A spring-applied caliper on a manipulator's forearm parks the elbow by gripping this part, which is fixed under the elbow's bearing housing and also keeps the housing's shaft seal in. About the elbow axis, the housing is 94 mm across, with a 55 x 75 mm seal flush in its lower face and four M5 threads on a 42.25 mm radius, 70 and 110 degrees to each side of the forearm's direction as it stands during assembly; a 55 mm spindle turns through the middle, and the forearm, 69.85 mm wide, starts 34 mm below that face. The caliper is made for a 6 mm thickness, brakes with 1,500 N centred 7 mm inside the rim and reaches 14 mm in; at least 70 N m must be held, on 60 machines a year.

The caliper settles the thickness, 6 mm, and nearly settles the diameter. At 130 mm its jaws end 51 mm from the axis, 4 mm clear of the housing, and the brake holds 1,500 N x 58 mm = 87 N m.

The centre hole is 59 mm. That clears the turning spindle by 2 mm all round and still covers the outer 8 mm of the seal, so tightening the screws draws the seal home and holds it there.

S355 plate is laser-cut, then ground flat on both faces so that the pads don't drag when released. The four screw holes are countersunk from below. They lie 39.7 mm to the side of the forearm's centreline and the forearm's flank is at 34.9 mm, so a key passes beside it.

The model, in FreeCAD:

```python
"""Elbow disc, drawn upside down: z = 0 lies against the housing's lower face, and the countersunk face, z = 6, looks down at the forearm. x points along the forearm as it stands during assembly."""

import math
import FreeCAD as App
import Part
from FreeCAD import Vector

CLEAR = {4: 4.5, 5: 5.5, 6: 6.6, 8: 9, 10: 11, 12: 13.5, 16: 17.5}  # clearance holes


def sin(degrees):
    return math.sin(math.radians(degrees))


def cos(degrees):
    return math.cos(math.radians(degrees))


def polar(radius, *angles):
    return [(radius * cos(a), radius * sin(a)) for a in angles]


DISC_T = 6  # ground flat on both faces
ELBOW_SEAL = (55, 75, 8)
ELBOW_DISC_D, ELBOW_SCREW_R = 130, 42.25
ELBOW_SCREWS = polar(ELBOW_SCREW_R, -110, -70, 70, 110)


def drill(shape, places, diameter):
    """Holes through all at each place."""
    for x, y in places:
        shape = shape.cut(Part.makeCylinder(diameter / 2, DISC_T + 2, Vector(x, y, -1)))
    return shape


def countersink(shape, points, size, top):
    shape = drill(shape, points, CLEAR[size])
    radius = 1.12 * size
    for x, y in points:
        # 90 degree cone, as deep as its radius
        shape = shape.cut(Part.makeCone(0, radius, radius, Vector(x, y, top - radius)))
    return shape


disc = Part.makeCylinder(ELBOW_DISC_D / 2, DISC_T)
disc = drill(disc, [(0, 0)], ELBOW_SEAL[0] + 4)
disc = countersink(disc, ELBOW_SCREWS, 5, DISC_T)

result = disc
Part.show(result)
```
